We need a grasshopper's head that also locks a solar panel into the toy's back. It goes on last, from the front. Sizes in mm from the middle of the panel's underside, x forward, z up.

The body ends in a flat face at x 15.6. From it a spigot runs to x 18.0, about 7.9 wide narrowing to 6.7, its bottom rising from z −7.3 to −6.1. It is open above, with a rim at z 0.

The panel's front edge is at x 15; its top rises from z 1.1 there to 1.8 at x 13.5. It must not lift by 0.6, or its solder joints leave their seats.

Two 5 mm eye discs sit at x 18.7, y ±3.9, z −1.7, facing 24° forward of sideways and 14° down. Two 0.5 mm antennae enter along x at y ±1, z −0.4.

It must survive a 1 m drop and 60 °C. Make 300,000 a year, with a cheap tool.

A solid head would be heavy and would sink as it cools, so this is an ABS shell with walls of about 1.1 mm, growing to 1.8 mm at the tip of the face. It is injection moulded, and the mould opens along x. In that direction the hollow, the antenna holes and the eye flats all release without slides.

The hollow fits over the spigot with 0.07 mm for cement. Two ledges inside lie on the spigot's rim and keep the head from turning.

A tab 3.8 mm wide reaches back to x 13.5 and so laps the panel by 1.5 mm. Its tip clears the resin by 0.4 mm, so that a thick panel still goes in. A narrow rib beneath it leaves about 0.4 mm over the panel's edge, less than the 0.6 mm at which the joints would escape.

The hollow is flattened behind the eyes, which keeps the wall there while each disc gets a closed seat. The antenna holes are 0.65 mm, with flared mouths, and open into the hollow, where glue can lock the ends.

The part in CadQuery (millimetres):

```python
"""Head."""

import math
import cadquery as cq

DRAFT, SEAT_DRAFT = 1, 0.6  # on walls, and on faces that fit
SLOPE = math.tan(math.radians(DRAFT))
SIDES = (1, -1)  # left, right
LEAD_IN, GLUE_LINE = 0.15, 0.07  # at the mouths of the antenna holes, and between head and spigot
FORE_ROWS = [
    (-0.5, 5.2, 0.6, 2.8, -9.4, 0.5, 0.3),
    (4.0, 5.2, 0.6, 2.8, -9.4, 0.5, 0.3),
    (9.0, 5.2, 0.6, 2.9, -9.2, 0.5, 0.2),
    (13.0, 5.2, 0.6, 3.3, -8.9, 0.6, 0.1),
    (15.2, 5.2, 0.6, 3.3, -8.7, 0.6, 0.0),
    (17.2, 5.0, 0.5, 3.2, -8.0, 0.5, -0.1),
    (18.7, 4.6, 0.2, 3.0, -6.9, 0.4, -0.2),
    (20.0, 4.0, -0.1, 2.5, -5.6, 0.2, -0.2),
    (21.1, 3.1, -0.4, 1.8, -4.2, 0.1, -0.1),
    (21.8, 2.0, -0.7, 0.8, -2.9, 0.0, 0.0),
    (22.2, 0.6, -0.9, -0.4, -1.5, 0.0, 0.0),
]
SKULL_ROWS = [  # the inside of the head
    (14.5, 4.1, 0.6, 2.2, -7.7, 0.6, 0.0),
    (16.9, 3.9, 0.5, 2.1, -6.9, 0.5, -0.1),
    (18.3, 3.6, 0.2, 1.9, -5.9, 0.4, -0.2),
    (19.4, 3.1, -0.1, 1.6, -4.7, 0.2, -0.2),
    (20.4, 2.3, -0.4, 1.0, -3.4, 0.1, -0.1),
]
HEAD_WALL, HEAD_EDGE = 1.1, 0.25
NECK_L = 2.4
LEDGE_Y = 3.1
LEDGE_T = 0.9
HEAD_X = 15.6
TAB_W, TAB_LEAN, TAB_EDGE = 3.8, 0.8, 0.3  # the tab over the panel's front end
CROWN_TAB_X = 13.5
CROWN_TAB_Z = 2.25
KEEPER_W, KEEPER_Z = 1.0, 1.1  # a rib under the crown tab keeps the solder joints in their seats
EYE_D = 5.0
EYE_AT, EYE_YAW, EYE_DIP = (18.7, 3.9, -1.7), 24, 14
ANTENNA_HOLE = 0.65
ANTENNA_Y = 1.0
ANTENNA_Z = -0.4
ANTENNA_X, ANTENNA_ROOT = 19.1, 3.0  # the straight end reaches into the hollow of the head, where a bead of glue locks it


def arch(half, base, crown, full):
    """Control points of the upper or lower half of a skin section, from flank to flank."""
    rise, h = 0.63 + 0.4 * full, crown - base
    side = [(half, base), (half - SLOPE * rise * abs(h), base + rise * h), ((0.51 + 0.35 * full) * half, base + (1.6 - rise / 2) * h)]
    return side + [(-y, z) for y, z in reversed(side)]


def faired(rows, count=24):
    """Rows at even steps, on curves that pass through the given ones without overshooting."""
    steps = [math.hypot(b[0] - a[0], b[1] - a[1]) for a, b in zip(rows, rows[1:])]
    rates = [[(v - u) / h for u, v in zip(a, b)] for a, b, h in zip(rows, rows[1:], steps)]
    slopes = [rates[0], *([2 * p * q / (p + q) if p * q > 0 else 0 for p, q in zip(a, b)] for a, b in zip(rates, rates[1:])), rates[-1]]
    for i in range(count):
        s, k = i * sum(steps) / (count - 1), 0
        while k < len(steps) - 1 and s > steps[k]:
            s, k = s - steps[k], k + 1
        t, h = s / steps[k], steps[k]
        yield [(1 - t) ** 2 * ((1 + 2 * t) * a + t * h * p) + t * t * ((3 - 2 * t) * b + (t - 1) * h * q) for a, b, p, q in zip(rows[k], rows[k + 1], slopes[k], slopes[k + 1])]


def skin(rows):
    """A smooth solid through the rows."""
    sections = [
        cq.Workplane("YZ", origin=(x, 0, 0))
        .bezier(arch(half, widest, top, full_above))
        .bezier(arch(half, widest, bottom, full_below)[::-1])
        .wire()
        .val()
        for x, half, widest, top, bottom, full_above, full_below in faired(rows)
    ]
    return cq.Workplane(obj=cq.Solid.makeLoft(sections))


def eye_plane(side):
    """The flat on a cheek; its y runs down the face."""
    x, y, z = EYE_AT
    yaw = math.radians(side * (90 - EYE_YAW))
    out = cq.Vector(math.cos(yaw), math.sin(yaw), -math.tan(math.radians(EYE_DIP)))
    return cq.Plane(origin=(x, side * y, z), xDir=out.cross(cq.Vector(0, 0, 1)), normal=out)


def skull():
    """The inside of the head, flattened behind the eyes."""
    room = skin(SKULL_ROWS)
    for side in SIDES:
        room = room.cut(cq.Workplane(eye_plane(side)).workplane(offset=-HEAD_WALL).circle(2 * EYE_D).extrude(3))
    return room


def rib(x, y, z, width, height, length):
    """A bar along x, centred on y and z, that thickens toward the face."""
    growth = 2 * length * math.tan(math.radians(SEAT_DRAFT))
    return (
        cq.Workplane("YZ", origin=(x, y, z))
        .rect(width, height)
        .workplane(offset=length)
        .rect(width + growth, height + growth)
        .loft(ruled=True)
    )


def head_ribs(fore_skin):
    """The keeper along the roof and the two ledges; all thicken toward the face, for draft."""
    face_x = SKULL_ROWS[-1][0] + 0.1
    keeper_top = CROWN_TAB_Z + 0.1
    ribs = rib(CROWN_TAB_X + 0.1, 0, (KEEPER_Z + keeper_top) / 2, KEEPER_W, keeper_top - KEEPER_Z, face_x - CROWN_TAB_X)
    ribs = ribs.cut(
        cq.Workplane("XZ")
        .polyline([(CROWN_TAB_X, CROWN_TAB_Z + 0.2), (CROWN_TAB_X, 0), (HEAD_X + 2, 0)])
        .close()
        .extrude(KEEPER_W, both=True)
    )
    for side in SIDES:
        ribs = ribs.union(rib(HEAD_X, side * (LEDGE_Y + HEAD_WALL / 2), GLUE_LINE + LEDGE_T / 2, HEAD_WALL, LEDGE_T, NECK_L + HEAD_WALL))
    return ribs.intersect(fore_skin)


def make_head():
    # Head and thorax flow into one another
    fore_skin = skin(FORE_ROWS)
    tab = (
        cq.Workplane("XZ")
        .polyline([(CROWN_TAB_X, CROWN_TAB_Z), (HEAD_X, CROWN_TAB_Z - 0.05), (HEAD_X, 5), (CROWN_TAB_X + TAB_LEAN, 5)])
        .close()
        .extrude(TAB_W / 2, both=True)
    )
    head = (
        cq.Workplane("XY", origin=(HEAD_X, 0, 0))
        .box(10, 30, 30, centered=(False, True, True))
        .union(tab)
        .intersect(fore_skin)
    )
    head = head.edges(cq.selectors.NearestToPointSelector((CROWN_TAB_X, 0, 3.5))).fillet(TAB_EDGE)
    head = (
        head.edges()
        .filter(lambda e: e.geomType() != "LINE" and all(abs(p.x - HEAD_X) < 0.01 for p in (e.startPoint(), e.endPoint())))
        .fillet(HEAD_EDGE)
    )
    head = head.cut(skull()).union(head_ribs(fore_skin))
    # Flats for the eyes, and holes for the antennae
    for side in SIDES:
        head = head.cut(cq.Workplane(eye_plane(side)).circle(EYE_D).extrude(3))
    for side in SIDES:
        antenna = (
            cq.Workplane("XY", origin=(ANTENNA_X + ANTENNA_ROOT, side * ANTENNA_Y, ANTENNA_Z))
            .polyline([
                (-ANTENNA_ROOT, 0),
                (-ANTENNA_ROOT, ANTENNA_HOLE / 2),
                (-3 * LEAD_IN, ANTENNA_HOLE / 2),
                (3 * LEAD_IN, ANTENNA_HOLE / 2 + 2 * LEAD_IN),
                (3 * LEAD_IN, 0),
            ])
            .close()
            .revolve(360, (0, 0), (1, 0))
        )
        head = head.cut(antenna)
    return head


result = make_head()
```
